Above a drinks fridge's shelves, a fan blows air into a low space with a cooling coil behind it. This part makes the air go through the coil and not past its ends. Take the top of the plate it stands on as z = 0 and the space's middle as x = 0. The ceiling is at z = 76 and the side walls are at x = ±270.

The coil's end plates stand at x = -225 and 155, with their front edges 4.5 mm behind the baffle's rear face. The fins between them reach from z = 9 to 73 and start 16.5 mm behind the baffle's rear face. A drip tray 20 mm high starts 0.5 mm behind that face. The fan's frame is 34 mm in front of it. Cables cross at (-256, 31) and (220, 31) in grommets for 13 mm holes. It is cold and damp there, close to drinks. 3,000 are needed a year.

Damp and cold suggest aluminium with a white powder coat, and 1 mm sheet stands by itself with one fold. It is laser cut.

The sheet is 536 mm wide and 75.5 mm high, leaving 2 mm at each side and 0.5 mm under the ceiling so that it can be lifted in with its plate. The opening runs from x = -225 to 155, the width between the end plates. It starts at z = 20, because the drip tray blocks the coil below that, and it is open at the top, since a strip above the fins would be too thin to be worth keeping.

What remains is a low sill with a wide leg at each end, and the legs all but close the ways round the coil. Both cable holes sit in them. Slits of 4.5 mm at the end plates and 2 mm at the walls remain, about 800 mm² in all or 4% of the opening, and 3 mm stays open between the fins and the ceiling. The foot folds 20 mm forward, clear of the fan, and takes three small screws from below.

CAD program (CadQuery, mm):

```python
"""Coil baffle. Stands across the fan plate and steers most of the air through the evaporator."""

import cadquery as cq

H = 1940
LAP = 20
WALL = 37  # insulation
CEILING_Z = H - WALL
SMALL_PILOT = 2.2
PLATE_Z, PLATE_T, PLATE_HALF = 1827, 1, 268
DRIP = (532, 237, 20)
WIRE_HOLE = 13
COIL_L = 380
COIL_X = -35
MAINS_OVER, SIGNAL_OVER = (-256, 1858), (220, 1858)  # x and z of the grommets in the coil baffle
BLANK_SCREWS = [(x, -12) for x in (-240, 0, 240)]

height = CEILING_Z - PLATE_Z - 0.5

# bent sheet, inside radius PLATE_T
baffle = (
    cq.Workplane("YZ")
    .moveTo(-LAP, 0)
    .lineTo(-2 * PLATE_T, 0)
    .tangentArcPoint((2 * PLATE_T, 2 * PLATE_T))
    .lineTo(0, height)
    .lineTo(-PLATE_T, height)
    .lineTo(-PLATE_T, 2 * PLATE_T)
    .tangentArcPoint((-PLATE_T, -PLATE_T))
    .lineTo(-LAP, PLATE_T)
    .close()
    .extrude(PLATE_HALF, both=True)
)

# opening for the coil
opening = (
    cq.Workplane("XZ")
    .center(COIL_X, (DRIP[2] + height) / 2)
    .rect(COIL_L, height - DRIP[2])
    .extrude(PLATE_T)
)

screw_holes = cq.Workplane("XY").pushPoints(BLANK_SCREWS).circle(SMALL_PILOT / 2).extrude(PLATE_T)

wire_holes = (
    cq.Workplane("XZ")
    .pushPoints([(x, z - PLATE_Z) for x, z in (MAINS_OVER, SIGNAL_OVER)])
    .circle(WIRE_HOLE / 2)
    .extrude(PLATE_T)
)

result = baffle.cut(opening).cut(screw_holes).cut(wire_holes)
```
